A tube of 304 stainless, 50.8 mm outside, 1.6 mm thick and 87 mm long, carries an air cylinder above a valve's bonnet. Each end needs a flange, and one design must serve both: 800 a year. The two joint faces are 90 mm apart.

Lower end: it lies on the bonnet over a 52 mm recess. A bellows foot there has a 45.94 mm pilot that locates the flange, and a 51.9 mm shoulder just below the joint face that the flange must hold down. Upper end: the cylinder's end plate has a 45.94 mm boss, 2 mm high. Both neighbours take four M6 screws at 90° on a 63.5 mm circle. The screws' 10 mm heads lie on the tube's side, and other screw heads begin 41.5 mm from the axis.

The cylinder pulls with 1,710 N at 5.5 bar. The lower end gets warm when the valve is baked at 150 °C.

Both ends have the same pilot and screw circle, so one turned ring of 304 serves for both and is brazed to the tube.

The 46 mm bore fits the pilots with 0.06 mm of play. From the other side a 50.9 mm socket, 4.5 mm deep, takes the tube and leaves a 1.5 mm lip. Two lips and the 87 mm tube make the 90 mm between the faces. The lip also covers the bellows foot's shoulder and holds it down. The braze carries 1,710 / (π × 50.8 × 4.5) = 2.4 MPa.

The screws stand 6.35 mm outside the tube. Averaged round the tube, the pull bends the 6 mm ring to 1,710 × 6.35 × 6 / (π × 50.8 × 6²) = 11 MPa.

At 76 mm outside, the ring carries the full screw heads and stays 3.5 mm clear of the neighbouring ones. The screw holes are 6.6 mm.

CAD program (build123d, mm):

```python
"""Standpipe ring."""

from build123d import *

BRAZE_GAP = 0.1  # on diameters and widths
EDGE_BREAK = 0.5
SCREW_ROW = 31.75
M6_CLEAR = 6.6
RING_D, RING_T, RING_BORE, RING_SOCKET = 76, 6, 46, 4.5  # bore and socket
PIPE_D = 50.8
UP = (Align.CENTER, Align.CENTER, Align.MIN)


def barrel(d, z0, z1, mode=Mode.ADD):
    """A cylinder along z at each current location."""
    with Locations((0, 0, min(z0, z1))):
        Cylinder(d / 2, abs(z1 - z0), align=UP, mode=mode)


def rim(builder, d, *heights):
    """The round edges of one diameter at the given heights."""
    circles = builder.edges().filter_by(GeomType.CIRCLE)
    return [e for e in circles if abs(2 * e.radius - d) < 0.001 and any(abs(e.arc_center.Z - z) < 0.001 for z in heights)]


with BuildPart() as ring:
    barrel(RING_D, 0, RING_T)
    with Locations((0, 0, RING_T)):
        CounterBoreHole(RING_BORE / 2, (PIPE_D + BRAZE_GAP) / 2, RING_SOCKET)
    chamfer(rim(ring, RING_D, 0, RING_T), EDGE_BREAK)
    with PolarLocations(SCREW_ROW, 4):
        Hole(M6_CLEAR / 2)

result = ring.part
```
